On top of a door's 12 mm drive shaft, this pulley takes the motor's belt and carries the cam that locks the door. The belt is HTD 5M, 9 mm wide, and the ratio needs 40 teeth; the motor's pulley has flanges. Heights count from the shaft's bearing: belt from 16 to 25 mm, cam plate from 5 to 9 mm on a 20 mm pilot, shaft end at 39 mm. The lock's 8 mm bolt reaches into the cam's notch to 24.5 mm from the axis; it lies from 3 to 11 mm, so the pulley must clear it just above the cam. The cam has two M4 threads at 20 mm radius and must be adjustable by 2 degrees either way. A 4 × 4 × 20 mm key stands 1.5 mm out of the shaft from 17 to 37 mm. Driving takes 1.5 N·m, a pull on the locked door 15.6 N·m. Dry, indoors, 400 a year.

One piece carries belt, cam and key, so the lock's 15.6 N·m never passes through the belt. It is turned from 6061 bar, then the tooth gaps are milled and the keyway broached.

Forty teeth at 5 mm pitch give a tip diameter of 62.5 mm. The toothed rim is 11 mm wide, 1 mm more than the belt on each side, and has no flanges because the motor's pulley guides the belt.

At the key, 15.6 N·m at 6.75 mm radius is 2,310 N. Over 1.5 × 16 mm that is 96 MPa, well within the alloy. An M4 set screw in the 26 mm hub presses on the key. The cam screws pass through 5.5 mm holes, whose play allows the setting. A 15 mm collar, 1 mm high, touches only the bearing's inner ring.

The part in FreeCAD (millimetres):

```python
"""Large pulley."""

import FreeCAD as App
import Part
from FreeCAD import Vector

PLATE_Z = 725
PLATE_T = 5
PLATE_TOP = PLATE_Z + PLATE_T
SHAFT_D = 12
ABUTMENT = 15
KEY_W = 4
KEYWAY = 7.8
HUB_R = 13
CAM_Z = 735
CAM_T = 4
CAM_PILOT = 20
CAM_SCREW_R = 20
CAM_HOLE = 5.5
BOLT_TIP = 24.5
LARGE_TEETH = 40
LARGE_PULLEY = 62.5
GROOVE_W = 3.3
GROOVE_DEPTH = 2.2
BELT_Z = 746
BELT_W = 9
LARGE_SET_Z = 764


def turned(profile):
    """A solid of revolution about z through points (radius, z)."""
    points = [Vector(r, 0, z) for r, z in profile]
    face = Part.Face(Part.makePolygon(points + points[:1]))
    return face.revolve(Vector(0, 0, 0), Vector(0, 0, 1), 360)


SHAFT_END = LARGE_SET_Z + 5 - PLATE_TOP


def grooves(d, teeth):
    """The gaps between a pulley's teeth."""
    r = GROOVE_W / 2
    bottom = d / 2 - GROOVE_DEPTH
    x0, x1 = bottom + r, d / 2 + GROOVE_DEPTH
    a, b = Vector(x0, r, TEETH_Z0), Vector(x0, -r, TEETH_Z0)
    c, e = Vector(x1, -r, TEETH_Z0), Vector(x1, r, TEETH_Z0)
    wire = Part.Wire([
        Part.Arc(a, Vector(bottom, 0, TEETH_Z0), b).toShape(),
        Part.LineSegment(b, c).toShape(),
        Part.LineSegment(c, e).toShape(),
        Part.LineSegment(e, a).toShape(),
    ])
    groove = Part.Face(wire).extrude(Vector(0, 0, TEETH_Z1 - TEETH_Z0))
    return [groove.rotated(Vector(0, 0, 0), Vector(0, 0, 1), i * 360 / teeth) for i in range(teeth)]


TEETH_Z0, TEETH_Z1 = BELT_Z - 1 - PLATE_TOP, BELT_Z + BELT_W + 1 - PLATE_TOP
RIM_Z1, WEB_R = TEETH_Z1 + 3, 25
CAM_SEAT = CAM_Z + CAM_T - PLATE_TOP
LARGE = [(SHAFT_D / 2 + 0.01, 0), (ABUTMENT / 2, 0), (ABUTMENT / 2, 1), (CAM_PILOT / 2, 1), (CAM_PILOT / 2, CAM_SEAT), (BOLT_TIP - 0.5, CAM_SEAT), (BOLT_TIP - 0.5, TEETH_Z0),
         (LARGE_PULLEY / 2, TEETH_Z0), (LARGE_PULLEY / 2, TEETH_Z1), (WEB_R, TEETH_Z1), (WEB_R, RIM_Z1), (HUB_R, RIM_Z1), (HUB_R, SHAFT_END), (SHAFT_D / 2 + 0.01, SHAFT_END)]
CAM_SCREWS, KEYWAY_W = [(-CAM_SCREW_R, 0), (CAM_SCREW_R, 0)], KEY_W + 0.03

part = turned(LARGE)
part = part.cut(grooves(LARGE_PULLEY, LARGE_TEETH))
part = part.cut(Part.makeBox(KEYWAY, KEYWAY_W, SHAFT_END, Vector(0, -KEYWAY_W / 2, 0)))
part = part.cut([
    Part.makeCylinder(2, HUB_R + 1, Vector(0, 0, LARGE_SET_Z - PLATE_TOP), Vector(1, 0, 0)),
    *(Part.makeCylinder(CAM_HOLE / 2, RIM_Z1 - CAM_SEAT, Vector(y, x, CAM_SEAT)) for x, y in CAM_SCREWS),
])

result = part
Part.show(result)
```
